- Carries one drive wheel of an indoor robot and lets it follow the floor. 100 a year.
- Datum: axle centre, seen from the side; distances forward and up.
- Pivot: 105 forward, 18 down. A 10 mm pin in two bushes, 12 outside, with 1 mm flanges, between lugs 24.2 apart.
- Axle: fixed, 16.95 diameter, with a flat 7 below its centre. A steel cap, 50 × 22, presses on the flat with two M6 screws 30 apart.
- Spring: axis 45 behind the axle, its seat 20 above; M4 screw.
- Below the spring a 15 mm tall rubber buffer with an M4 stud must meet the chassis, 39.2 below the axle, after 6.1° of droop.
- Loads: 91 N at the tyre, or 295 N there once the arm is on its bump stop, 49 mm outboard of the arm's middle; up to 10 N m of motor torque on the axle.

The wheel hangs 49 mm to one side, so the arm must resist twist and hold its bores square. I mill it from 25 mm aluminium plate, 6061-T6, and face both sides to 22 mm within 0.1, as rolled plate varies by more than the play here. With two bush flanges that makes 24 in the 24.2 gap.

The axle lies in a slot open at the bottom, with a 17 mm round end. The underside there is 6.7 below the axle's centre and the flat is at 7, so the cap bears on the axle before it touches the arm. That clamps the axle and stops it turning.

The neck slopes down at 30° to the low pivot, which has 6 mm of wall round its bush. The heel under the spring lies 8.1 below the axle. With the buffer, 16.1 mm remain to the chassis, which is 6.1° at 150 mm. Three 15 mm holes lighten the web. On the bump stop, bending gives about 3 MPa there, or 6 with the motor's full torque; the twist adds more, but far less than the alloy bears. The weakest place is the 11.5 mm left over the axle: wheel and motor bend it to about 25 MPa. The cap's screws add up to 130 MPa at 5 N m each, so tighten them no further: the alloy yields at about 240 MPa, and the steel cap would bend too. At 5 N m they still hold the axle against the motor.

The model, in CadQuery:

```python
"""Swing arm, from the side: x forward, y up. The origin lies over the pivot, level with the axle, whose centre is at x = -105."""

import math
import cadquery as cq

PITCH = {2: 0.4, 3: 0.5, 4: 0.7, 5: 0.8, 6: 1, 8: 1.25}  # ISO coarse threads
LEAD_IN = 0.5
BEARING_ID = 17
ARM_THICK = 22
ARM_LONG = 105
ARM_BOSS = 12
PIVOT_DROP, ARM_NECK = 18, 30  # the pivot lies below the axle, so that driving and braking change the wheel's load less; the slope of the arm's neck
SPRING_ARM = 150
BUFFER_TAP = 13
ARM_PAD, ARM_HEEL, ARM_UNDER, ARM_TAIL = 20, -8.1, -6.7, 32
ARM_WINDOWS = [(-73, 6.5, 15), (-53, 6.5, 15), (-30, -0.5, 15)]
CAP_SIZE, CAP_SCREWS = (50, 22, 9.53), 30
BUSH_OD = 12  # housing bore
Y = cq.Vector(0, 1, 0)
SIDES = (1, -1)


def sin(angle):
    return math.sin(math.radians(angle))


def cos(angle):
    return math.cos(math.radians(angle))


def tan(angle):
    return math.tan(math.radians(angle))


def pilot(thread):
    return round(thread - PITCH[thread] + 0.01, 1)


def tap(body, at, way, d, depth):
    """A blind tapped hole. Threads stand at their major diameter."""
    at = cq.Vector(*at)
    thread = cq.Solid.makeCylinder(d / 2, depth, at, way)
    core = cq.Solid.makeCylinder(pilot(d) / 2, depth + 3 * PITCH[d], at, way)
    return body.cut(thread).cut(core)


def swing_arm_blank():
    tail, heel = -SPRING_ARM - ARM_TAIL / 2, -ARM_LONG - CAP_SIZE[0] / 2
    under, over = ((way * ARM_BOSS * sin(ARM_NECK), way * ARM_BOSS * cos(ARM_NECK) - PIVOT_DROP) for way in (-1, 1))
    tip = (ARM_BOSS * cos(ARM_NECK), -ARM_BOSS * sin(ARM_NECK) - PIVOT_DROP)
    knee = lambda at, y: (at[0] - (y - at[1]) / tan(ARM_NECK), y)
    corners = [(tail, ARM_HEEL), (heel - 12, ARM_HEEL), (heel - 4, ARM_UNDER), knee(under, ARM_UNDER), under, over, knee(over, ARM_PAD), (tail, ARM_PAD)]
    body = (
        cq.Workplane("XY")
        .polyline(corners[:5])
        .threePointArc(tip, over)
        .polyline(corners[6:], includeCurrent=True)
        .close()
        .extrude(ARM_THICK)
    )
    for picked, radius in (((0, 1, 7), 4), ((2, 3, 6), 10)):
        edges = [body.edges(cq.selectors.NearestToPointSelector((*corners[k], ARM_THICK / 2))).val() for k in picked]
        body = body.newObject(edges).fillet(radius)
    return body


def make_swing_arm():
    middle = ARM_THICK / 2
    arm = swing_arm_blank()

    # pivot bore, with a lead-in at both ends
    arm = arm.moveTo(0, -PIVOT_DROP).circle(BUSH_OD / 2).cutThruAll()
    arm = (
        arm.edges("%CIRCLE")
        .filter(lambda e: abs(e.radius() - BUSH_OD / 2) < 1e-4)
        .chamfer(LEAD_IN)
    )

    # axle slot and windows
    arm = arm.moveTo(-ARM_LONG, -10).slot2D(20 + BEARING_ID, BEARING_ID, 90).cutThruAll()
    for x, y, d in ARM_WINDOWS:
        arm = arm.moveTo(x, y).circle(d / 2).cutThruAll()

    # clamp and spring screws
    for end in SIDES:
        arm = tap(arm, (-ARM_LONG + end * CAP_SCREWS / 2, ARM_UNDER, middle), Y, 6, 17)
    for y, way in ((ARM_PAD, -Y), (ARM_HEEL, Y)):
        arm = tap(arm, (-SPRING_ARM, y, middle), way, 4, BUFFER_TAP)
    return arm


result = make_swing_arm()
```
